Under vacuum the 3 mm walls of our oven chamber would cave in, so two hoops surround it. This part is the hoop's piece across the roof and, again, under the floor: four an oven, 4,800 a year.

The chamber is stainless 304, 421 wide outside, with R28 corners. Measured from the cabinet's front, the hoops are centred at 65 and 225, and the rear wall is at 364. The rear hoop thus holds about 150 mm of wall, or 0.101 × 150 = 15 N per mm of length.

At the sides stand channels 40 wide and 25 deep, which end level with roof and floor. Small caps close the corners.

Heater straps leave 44 mm for the rear hoop. The heaters' live posts stand 23.1 off the wall, and an insulating blanket is laid across the hoops.

The upper pieces carry a Ø16 lifting boss in the middle; the lower ones stand on legs 24 wide, 212 to each side. The steel nearby passes 300 °C.

The piece has to be stiff against bending, yet low and narrow. A folded channel that stands on its toes does this: welded down, it forms a closed box with the chamber's wall, which then works as its second flange.

I take 3 mm 304, laser-cut and folded. It grows with the chamber, where mild steel would grow less and drag on the welds.

- Width 40 mm: it leaves 2 mm to the heater straps on each side, and matches the side channels.
- Height 25 mm: the blanket rests on the hoops, 1.9 mm above the tips of the live posts.
- Length 471 mm: 421 + 2 × 25, so each end reaches over the end of a side channel and can be welded to it.

A closed hoop bends most at its corners. I estimate a peak near 160 MPa there, still to be tested. At 300 °C 304 yields from about 110 MPa, so the corners will give a little when the oven is first pumped down hot. The hoop should not fold, though: corner and mid-span together must resist 15 × 421² / 8 = 332,000 N mm, and the bare channel, with a plastic modulus of about 1,580 mm³, takes 2 × 1,580 × 110 = 348,000 N mm, to which the wall adds at mid-span. This counts on corner welds as strong as the channel, so the test has to be made hot. The flat top takes lifting boss and legs without any further feature.

CAD program (build123d, mm):

```python
"""Long brace."""

from itertools import pairwise
from build123d import *

CHAMBER_W = 415
WALL = 3
OUT_W = CHAMBER_W + 2 * WALL
BRACE_W, BRACE_H, BRACE_T = 40, 25, 3
CORE_W = OUT_W + 2 * BRACE_H


def folded(path, t, r=None):
    """Section of a sheet that lies to the left of the path, bent at each corner with the inside radius r."""
    r = r or t
    points = [Vector(p) for p in path]
    ways = [(b - a).normalized() for a, b in pairwise(points)]
    lefts = [Vector(-way.Y, way.X) for way in ways]
    others = [p + (a + b) * (t / (1 + a.dot(b))) for p, a, b in zip(points, lefts[:1] + lefts, lefts + lefts[-1:])]
    with BuildSketch() as section:
        Polygon(*points, *others[::-1], align=None)
        for p, q, a, b in zip(points[1:], others[1:], ways, ways[1:]):
            outer, inner = (p, q) if a.cross(b).Z > 0 else (q, p)
            fillet(section.vertices().sort_by_distance(inner)[0], r)
            fillet(section.vertices().sort_by_distance(outer)[0], r + t)
    return section.sketch


def channel(width, height, t):
    """Section of a folded channel that stands on its toes."""
    return folded([(width / 2, 0), (width / 2, height), (-width / 2, height), (-width / 2, 0)], t)


length = CORE_W

with BuildPart() as brace:
    with BuildSketch(Plane.YZ):
        add(channel(BRACE_W, BRACE_H, BRACE_T))
    extrude(amount=length / 2, both=True)

result = brace.part
```
